This is the middle of a robot's forearm. It joins a rotating steel hub at the elbow to the fork of the wrist, and the wrist's cables pass through it.

- Datum: the hub's face and axis. The fork's face is 230 mm ahead, parallel.
- Both neighbours have a centring bore of 78 mm, 4.5 deep, and twelve M5 threads on a 95 mm circle, the first at 15°. Both are 106 mm across.
- Both have a loose hole for a 4 mm pin on the same circle, at the bottom, which keeps the wrist's angle after a repair.
- Bending at rest: 66 N m at the hub, 36 N m at the fork. Three times that in motion.
- Twisting: 56 N m.
- Its own bending may lower the tool, 520 mm ahead of its middle, by 0.1 mm at most.
- Free way for an 11 mm cable bundle.
- Light, since the shoulder carries it. 300 a year.

Sag decides this part, not strength. A tube of 84 mm outside and 70 inside, in aluminium, has a second moment of 1.27 × 10⁶ mm⁴. The mean 51 N m turns its front by 51,000 × 230 / (72,000 × 1.27 × 10⁶) = 0.00013 rad, or 0.07 mm at the tool. The stress in motion is only about 7 MPa.

Two end flanges on a thin tube would waste most of a solid bar. A cored sand casting in A356, heat-treated to T6, comes close to the shape. The outside and both ends are then turned; the bore stays as cast, since only cables touch it.

Each end has a 106 mm flange, 8 thick, and a spigot 4 mm long for the neighbour's bore. With the tube at 84 mm, M5 heads on the 95 mm circle just clear its wall, so all the screws go in from outside. A tight hole at each end holds the 4 mm pin.

The model, in CadQuery:

```python
"""Forearm tube, stood on end: the hub's face is at z = 0, the fork lies along +z and the bottom is at +x."""

import cadquery as cq

LEAD_IN = 0.5  # chamfer of seats and spigots
PLAY = 0.04  # comes off the diameter of a spigot
CLEARANCE = {3: 3.4, 4: 4.5, 5: 5.5, 6: 6.6, 8: 9, 10: 11, 12: 14}
TUBE_D, TUBE_BORE, TUBE_FROM, TUBE_TO = 84, 70, 146, 376
TUBE_FLANGE_D, TUBE_FLANGE_T, TUBE_PCD, TUBE_PILOT, TUBE_PILOT_L = 106, 8, 95, 78, 4

DOWEL_4 = (4, 10)
TUBE_L = TUBE_TO - TUBE_FROM
TUBE_END = [(TUBE_BORE, -TUBE_PILOT_L), (TUBE_PILOT - PLAY, -TUBE_PILOT_L), (TUBE_PILOT - PLAY, 0), (TUBE_FLANGE_D, 0), (TUBE_FLANGE_D, TUBE_FLANGE_T), (TUBE_D, TUBE_FLANGE_T)]
TUBE_OUTLINE = [*TUBE_END, *[(d, TUBE_L - z) for d, z in TUBE_END[::-1]]]

tube = (
    cq.Workplane("XZ")
    .polyline([(d / 2, z) for d, z in TUBE_OUTLINE])
    .close()
    .revolve(360, (0, 0, 0), (0, 1, 0))
)
# lead-ins on the spigots, then on the flange rims
tube = tube.faces("<Z or >Z").edges().chamfer(LEAD_IN)
tube = tube.edges("%CIRCLE").edges(cq.selectors.RadiusNthSelector(-1)).chamfer(LEAD_IN)

# the screw holes of both flanges are in line
screw_holes = (
    cq.Workplane("XY")
    .polarArray(TUBE_PCD / 2, 15, 360, 12)
    .circle(CLEARANCE[5] / 2)
    .extrude(TUBE_L)
)

# one blind dowel hole in the outer face of each flange
dowel_depth = DOWEL_4[1] / 2 + 0.5
rear_dowel = cq.Workplane("XY").center(TUBE_PCD / 2, 0).circle(DOWEL_4[0] / 2).extrude(dowel_depth)
front_dowel = rear_dowel.translate((0, 0, TUBE_L - dowel_depth))

result = tube.cut(screw_holes).cut(rear_dowel).cut(front_dowel)
```
